Under the swinging coil of a disk drive's head actuator lies a sector magnet, and this part carries it and closes its flux. Datum: centre line, connector end and underside of the drive. The part rests on four seats at height 7.3, at (-36, 56), (3.4, 25.4), (-14, 22) and (-19, 53); the first two have M2.5 threads. The magnet's underside lies at 9.8; it covers radii 14.5 to 29 mm about the arm's pivot (-3.3, 60.2), from 184° to 265°. An upper yoke stands on top with M2 screws at (-28.9, 63.7) and (2.6, 38), led by two 2.5 mm pins at (-35.5, 49.1) and (-20.7, 28.1). The magnets pull the yokes together with about 110 N. A plastic latch frame is glued on top, round the two pins; its outer edge runs from (-41.4, 66.5) by (-41.4, 39.3) and (-30.6, 20.3) to (7.5, 20.3). There is room from x = -43 to 10 and y = 18 to 70.4, but not within 12 mm of the pivot, nor in the corner that the base's wall cuts off from (-43, 27) to (-38, 18), nor above the line through (-23, 70.4), (-10, 63) and (10, 63), where a ledge of the base stands and the arm swings. Yearly need: 2,000,000.

Flux asks for soft steel, so I use DC01, and all the height between seats and magnet: 2.5 mm. It is a flat blank, pierced and blanked in one go. Only the 1.6 mm core holes for the M2 threads are drilled, since a punch that much slimmer than the plate is thick breaks easily. The plate is then nickel-plated against rust, since loose particles would kill the heads.

The outline is much larger than the magnet. That gives the flux more width to cross from one pole to the other, and it reaches all four seats and carries the latch frame. A hollow in the edge keeps it off the pivot.

Two 2.9 mm holes take the M2.5 screws into the base. The upper yoke's M2 screws find their threads in the plate itself. The pin holes are reamed to 2.55 mm, so that the pins slide in with 0.05 mm of play and still locate the upper yoke, and a 0.25 mm chamfer leads them in.

The model, in FreeCAD:

```python
"""Lower yoke. x and y are the drive's; z = 0 is the plate's underside, at height 7.3 in the drive."""

from math import cos, radians, sin
import FreeCAD as App
import Part
from FreeCAD import Vector


def polar(r, angle, about=(0, 0)):
    return (about[0] + r * cos(radians(angle)), about[1] + r * sin(radians(angle)))


M2 = (2, 0.4)
PIVOT = (-3.3, 60.2)
STOPS = [(34, 199), (36.5, 241.5)]
STOP_FIT_D = 2.55
STOP_PLACES = [polar(r, a, PIVOT) for r, a in STOPS]
YOKE_T = 2.5
LOWER_YOKE = [(-41.3, 70, 1.5), (-41.3, 38.5, 4), (-30.5, 20.1, 5), (8.7, 20.1, 1.5), (8.7, 46.5, 1.5), (-8, 47.5, 4), (-16, 55.5, 5), (-16, 63.5, 2), (-24.5, 70, 2)]
FOOT_SCREWS = [(-28.9, 63.7), (2.6, 38)]
YOKE_SCREWS, YOKE_BOLT_D = [(-36, 56), (3.4, 25.4)], 2.9  # they hold the lower yoke on the base
YOKE_CHAMFER = 0.25


def plate(corners, thickness):
    """A level plate on z = 0 through (x, y, corner radius)."""
    points = [Vector(x, y, 0) for x, y, _ in corners]
    outline = Part.makePolygon(points + points[:1])
    body = Part.Face(outline).extrude(Vector(0, 0, thickness))
    for x, y, r in corners:
        if r:
            middle = Vector(x, y, thickness / 2)
            corner = min(body.Edges, key=lambda e: e.CenterOfMass.distanceToPoint(middle))
            body = body.makeFillet(r, [corner])
    return body


yoke = plate(LOWER_YOKE, YOKE_T)
for places, d in ((YOKE_SCREWS, YOKE_BOLT_D), (FOOT_SCREWS, M2[0]), (STOP_PLACES, STOP_FIT_D)):
    for x, y in places:
        yoke = yoke.cut(Part.makeCylinder(d / 2, YOKE_T + 2, Vector(x, y, -1)))
for x, y in STOP_PLACES:
    yoke = yoke.cut(
        Part.makeCone(STOP_FIT_D / 2, STOP_FIT_D / 2 + YOKE_CHAMFER, YOKE_CHAMFER, Vector(x, y, YOKE_T - YOKE_CHAMFER))
    )

result = yoke
Part.show(result)
```
